Two sealed floats hold up a diving vehicle, and each must lift at least 12 N net in sea water, its own weight taken off; this is the body of one, and four are made a year. It lies in two 75 mm cradles, 197 and 293 mm behind its nose end, and may be up to 550 mm long. It takes a cemented plug, 68.9 mm in diameter and 10 mm thick, at each end, the front one 8 mm inside the mouth and the rear one flush, and a stiffening ring, 68.4 mm in diameter and 12 mm wide, whose front face stands 254 mm behind the nose end; outside pressure is 0.6 MPa at depth and 0.9 MPa in the proof test.

The cradles suit standard 75 mm PVC pressure pipe, here with a 3.6 mm wall. Plain, it would buckle near 2E/(1 − ν²) x (t/D)³ = 0.9 MPa, just the proof pressure, so it depends on its ring.

That ring is wider than the pipe's 67.8 mm bore. The pipe is therefore bored to 68.6 mm from the tail as far as a 45° shoulder, which stops the ring in its place. Boring thins this part to 3.2 mm, but the ring leaves only 189 mm of it unsupported, and it holds to about 1.3 MPa.

Both ends are bored to 69 mm for the plugs, with 0.1 mm for cement: 18 mm deep at the nose, where the plug is set back, and 10 mm at the tail.

With 465 mm of length the float displaces about 2.0 litres and weighs about 0.62 kg with its plugs and ring, which leaves 14 N of lift.

The part in CadQuery (millimetres):

```python
"""Float tube."""

import cadquery as cq

EDGE = 0.5  # lead-in chamfers
FLOAT_D = 75
FLOAT_BORE = 67.8
FLOAT_L = 465
FLOAT_NOSE = -272
FLOAT_SEAT, FLOAT_RECESS, FLOAT_PLUG_T = 69, 8, 10
TAIL_RECESS = 0  # the rear plugs lie flush
RIB_SEAT = 68.6
RIB_PLAY = 0.2
RIB_X = -18


def half_section(points):
    """The sketch that a turned piece is revolved from; points are (diameter, z)."""
    return cq.Workplane("XZ").polyline([(d / 2, z) for d, z in points]).close()


def pipe_outside(d, length, edge=EDGE):
    return [(d - 2 * edge, 0), (d, edge), (d, length - edge), (d - 2 * edge, length)]


def pipe_mouth(bore):
    return [(bore + 2 * EDGE, 0), (bore, EDGE)]


def pipe_seat(seat, depth, bore):
    """The bored end of a pipe at z = 0, from its mouth inward."""
    return pipe_mouth(seat) + [(seat, depth), (bore, depth)]


def cone_stop(seat, bore, plug, depth):
    """A 45 degree shoulder that stops a chamfered plug at a depth."""
    return [(d, depth - EDGE + (plug - d) / 2) for d in (seat, bore)]


def seated_pipe(d, length, seat, far=None):
    """far is the bore of the other end, if that differs."""
    return pipe_outside(d, length) + [(a, length - z) for a, z in far or seat] + seat[::-1]


FLOAT_END = pipe_seat(FLOAT_SEAT, FLOAT_RECESS + FLOAT_PLUG_T, FLOAT_BORE)
FLOAT_TAIL = pipe_seat(FLOAT_SEAT, TAIL_RECESS + FLOAT_PLUG_T, RIB_SEAT) + cone_stop(RIB_SEAT, FLOAT_BORE, RIB_SEAT - RIB_PLAY, FLOAT_NOSE + FLOAT_L - RIB_X)

tube = half_section(seated_pipe(FLOAT_D, FLOAT_L, FLOAT_END, FLOAT_TAIL)).revolve(360, (0, 0, 0), (0, 1, 0))

result = tube
```
